Each main wheel of an unmanned aircraft turns on an M5 screw that sticks out of a flat, upright leg 26 mm wide. Design the piece between leg and wheel.

- The wheel's near bearing face is 17 mm from the leg, and the wheel's middle 24 mm.
- The bearing's inner ring is 8.5 mm across. Its outer ring, which turns, begins at 9.2 mm.
- The hub is dished to 44 mm across on this side, from 12 mm off the leg. The tyre begins 6 mm from the leg, outside the hub.
- A hard landing puts 373 N upward at the wheel's middle. The screw must be stretched by its nut, not bent.
- Needed: 120 a year.

The wheel's load has a lever of 24 mm about the leg: 373 x 24 = 9,000 N mm. The screw stays unbent only while its clamp load keeps the spacer's foot flat on the leg, and a wide foot needs less of it.

So the foot is 14 mm across. Inside its 0.3 mm chamfer it bears on a ring from 2.55 to 6.7 mm in radius, and 4 x 9,000 x 6.7 / (6.7² + 2.55²) = 4.7 kN keeps it shut all round. An M5 screw of class 8.8 gives about 6 kN when its nut is tightened with 6 N m beyond the nut's own drag, and it needs that class and that torque. A plain 8 mm tube with the same chamfer would need 6.6 kN, more than the screw gives.

The foot is 7 mm high. From there the spacer tapers to 8 mm at its tip, which meets only the bearing's inner ring. Its length is the full 17 mm, and the bore of 5.1 mm fits closely round the screw.

It is turned from 6061-T6 bar, tip first, so taper and bore run true.

The part in FreeCAD (millimetres):

```python
"""Main spacer. Its tip meets only the bearing's inner ring."""

import FreeCAD as App
import Part
from FreeCAD import Vector

BUSH_EDGE = 0.3
SPACER_D = 8
SPACER_BORE = 5.1
MAIN_SPACER = 17
SPACER_FOOT = (14, 7)  # a main spacer stands on it, so that the axle bolt is not bent


def turned(*corners):
    points = [Vector(x, 0, z) for x, z in corners]
    profile = Part.Face(Part.makePolygon(points + points[:1]))
    return profile.revolve(Vector(0, 0, 0), Vector(0, 0, 1), 360)


(d, high), bore = SPACER_FOOT, SPACER_BORE / 2

result = turned((bore, 0), (d / 2 - BUSH_EDGE, 0), (d / 2, BUSH_EDGE), (d / 2, high), (SPACER_D / 2, MAIN_SPACER), (bore, MAIN_SPACER))
Part.show(result)
```
